Each of two posts holds a router's front rails away from the bed, and this piece carries the post. Heights are from the ground.

- Welded to the bed's upright front, which is flat up to 242. A service pocket below ends at 155. The bed is annealed with this piece and the post welded on.
- Carries the lower end of a flat post, 80 wide, whose back stands 221 in front of the bed. The post starts at 175.
- The post holds rails at 285 and 590, centred 35 in front of its back. A person leans on either with 300 N, inward or down.
- Swarf and damp sweepings collect here.
- 240 a year.

A short length of box tube is enough: S235, 80 x 40 mm with a 3 mm wall, sawn square at 221 mm and welded at both ends. The 80 mm side lies level and matches the post's width, so the weld runs along the full edge.

It starts level with the post's foot and ends at 215 mm. That leaves 20 mm above the service pocket and stays on the flat of the bed.

The worst case is a push on the upper rail. Its lever to the stay's middle is 590 - 195 = 395 mm, and 300 x 395 / 8,800 mm³ is about 14 MPa. Strength therefore doesn't set the wall; 3 mm is simply easy to weld to thick plate without burning through. Both ends are closed by their neighbours, so no dirt gets in.

The same closed ends would be a hazard in the annealing furnace: from 20 to 600 °C shut-in air rises to 873 / 293, or about three times its pressure. A 5 mm hole through the middle of the underside, drilled before the tube is welded in, lets the air out. It is plugged once the bed has cooled, to keep out the damp.

The part in CadQuery (millimetres):

```python
"""Post stay, drawn on end: z runs forward from the bed's front, y is up, and the origin lies 195 above the ground."""

import cadquery as cq


def slab(w, h, z0, z1, r):
    """Rectangles with corners of radius r, from z0 to z1."""
    return cq.Workplane("XY", origin=(0, 0, z0)).rect(w, h).extrude(z1 - z0).edges("|Z").fillet(r)


def box_tube(w, h, wall, length):
    outer = slab(w, h, 0, length, r=2 * wall)
    return outer.cut(slab(w - 2 * wall, h - 2 * wall, 0, length, r=wall))


SILL_Y = 230
RAIL_W = 20
RAIL_Y = -26
PROP_W = 80
PROP_T = 25
PROP_STAY_H = 40
PROP_FRONT = RAIL_Y + RAIL_W / 2
PROP_STAY_L = SILL_Y - PROP_FRONT - PROP_T
VENT_D = 5  # lets the air out while the bed is annealed; plugged once it has cooled

vent = (  # through the underside only
    cq.Workplane("XZ", origin=(0, -PROP_STAY_H / 2, PROP_STAY_L / 2))
    .circle(VENT_D / 2)
    .extrude(5, both=True)
)
stay = box_tube(PROP_W, PROP_STAY_H, 3, PROP_STAY_L).cut(vent)

result = stay
```
